- Centre of a truck's unpowered rear wheel, between tyre and bearings.
- Datum: the wheel's inner face, measured outward. The chassis frame is 9 mm inboard of it.
- Tyre: moulded onto a Ø222 seat, 60 mm wide, starting at 0.
- Two bearings, 25 × 52 × 15 mm each, lie from 4 to 34 mm; their outer rings turn with the hub.
- A 52 mm bore circlip, 2 mm thick, holds them from outside.
- The axle's neck is Ø32 from the wheel's inner face to the first bearing.
- The axle bolt's head must stay within the wheel's width.
- Load: up to 6 kN at the tread's middle; indoor floors.
- 1,200 a year.

Cast iron suits a piece with a heavy boss, a thin web and a wide rim, and sand casting needs only a pattern. The section is dished: a 10 mm web lies at the inner face, which leaves the outer side open for the axle bolt.

The rim thins from about 9 mm at the web to 6.5 mm at its mouth, and the boss tapers from 78 to 72 mm. Those slopes let the pattern draw. Radii of 6 and 8 mm join web, rim and boss.

The tyre's seat, the boss's end and the bore are turned. The bore is 51.98 mm, a light press on the outer rings, and runs through both bearing places in one chucking so that they line up. A 4 mm lip with a 45 mm opening stops the inner bearing, and a 55 mm groove takes the circlip. The boss keeps 10 mm of wall round the bearings.

The part in OpenSCAD (millimetres):

```openscad
// Rear hub.

$fn = 96;

REAR_WHEEL = [250, 60, 14];
BEARING_D = 52;
RING = 15;
SEAT = BEARING_D - 0.02;
SHOULDER = 4;
BOSS_D = 72;
BOSS_L = 40;
CLIP_GROOVE = [55, 2.15]; // circlip DIN 472
eps = 0.01;

function unit(v) = v / norm(v);

// Arc of radius r, as points, in the corner p between its neighbours a and b.
function fillet(a, p, b, r) =
    let (
        u = unit(a - p),
        v = unit(b - p),
        half = acos(u * v) / 2,
        centre = p + unit(u + v) * r / sin(half),
        start = p + u * r / tan(half) - centre,
        from = atan2(start[1], start[0]),
        sweep = (180 - 2 * half) * sign(u[1] * v[0] - u[0] * v[1]),
        steps = ceil($fn * abs(sweep) / 360)
    )
    [for (i = [0 : steps])
        let (t = from + sweep * i / steps)
        centre + r * [cos(t), sin(t)]];

// A solid of revolution about z from [diameter, z] corners;
// a third value is the corner's fillet radius.
module turned(profile) {
    n = len(profile);
    corners = [for (c = profile) [c[0] / 2, c[1]]];
    points = [for (i = [0 : n - 1])
        each (is_undef(profile[i][2])
            ? [corners[i]]
            : fillet(corners[(i + n - 1) % n], corners[i],
                     corners[(i + 1) % n], profile[i][2]))];
    rotate_extrude($fn = 240)
        polygon(points);
}

SEAT_END = SHOULDER + 2 * RING;
BEARING_BORE = [
    [SEAT + 1, BOSS_L],
    [SEAT, BOSS_L - 0.5],
    [SEAT, SEAT_END + CLIP_GROOVE[1]],
    [CLIP_GROOVE[0], SEAT_END + CLIP_GROOVE[1]],
    [CLIP_GROOVE[0], SEAT_END],
    [SEAT, SEAT_END],
    [SEAT, SHOULDER],
    [45, SHOULDER],
    [45, -eps],
];

// The hub before boring, at finished size; the casting needs turning stock
// on the tyre's seat and the boss's end.
module hub_blank(wheel) {
    width = wheel[1];
    rim = wheel[0] - 2 * wheel[2];
    web = 10;
    turned([
        [0, 0],
        [rim, 0],
        [rim, width],
        [rim - 13, width, 2],   // lip
        [rim - 18, web, 6],     // rim to web
        [BOSS_D + 6, web, 8],   // web to boss
        [BOSS_D, BOSS_L],
        [0, BOSS_L],
    ]);
}

difference() {
    hub_blank(REAR_WHEEL);
    turned([
        [0, -eps],
        [0, BOSS_L + eps],
        [SEAT + 1, BOSS_L + eps],
        each BEARING_BORE,
    ]);
}
```
